- Hinge pin for a sprung wheel rocker under a mobile painting robot. The rocker swings 4° each way.
- It passes through two chassis lugs, each 4.76 mm thick with a 12.3 mm hole, 56.6 mm apart inside.
- Between the lugs is the rocker's tube with two plain bushes: bore 12.04 mm, 12 mm long, centres 42 mm apart.
- Worst load: 800 N across the pin at each bush.
- For service it must come out toward the robot's middle, where 80 mm is free beyond the inner lug's face. The outer end can be reached by hand.
- Floor dust, damp and paint drips.
- 50 a year.

The way out decides the layout: the head goes inboard and a clip holds the outer end. The whole pin is 74.5 mm long, so it clears the lug within the 80 mm.

It is turned from C45 bar and zinc plated. The shank is 11.96 mm, which leaves 0.08 mm in the bushes. From bush centre to lug centre is 9.7 mm, so 800 N bends it with 7.8 N m at most, or 46 MPa.

The 18 x 3 mm head cannot pass the lug's hole. From head to groove is 66.5 mm, 0.4 mm more than lugs and gap together, so the clip never clamps the lugs. The groove is 10 mm in diameter and 1.3 mm wide for a standard 1.2 mm clip. It lies outside the lugs, where the pin carries no bending. A 1 mm chamfer leads the pin through the bushes.

The part in FreeCAD (millimetres):

```python
"""Pivot pin."""

import FreeCAD as App
import Part
from FreeCAD import Vector

PLATE_T = 4.76
PIVOT_D = 12
PIVOT_L = 54
LUG_GAP = PIVOT_L + 2.6


def turned(profile):
    """Revolves a closed profile of (diameter, level) points; a third number chamfers that corner."""
    plain, points = [Vector(p[0] / 2, 0, p[1]) for p in profile], []
    for k, p in enumerate(profile):
        neighbours = (plain[k - 1], plain[(k + 1) % len(plain)])
        points += [plain[k] + (n - plain[k]).normalize() * p[2] for n in neighbours] if len(p) > 2 else [plain[k]]
    face = Part.Face(Part.makePolygon(points + [points[0]]))
    return face.revolve(Vector(0, 0, 0), Vector(0, 0, 1), 360)


PIN_GRIP = LUG_GAP + 2 * PLATE_T + 0.4


def make_pivot_pin():
    d = PIVOT_D - 0.04
    return turned([(0, 3), (18, 3, 0.5), (18, 0), (d, 0), (d, -PIN_GRIP), (10, -PIN_GRIP), (10, -PIN_GRIP - 1.3), (d, -PIN_GRIP - 1.3), (d, -PIN_GRIP - 5, 1), (0, -PIN_GRIP - 5)])


result = make_pivot_pin()
Part.show(result)
```
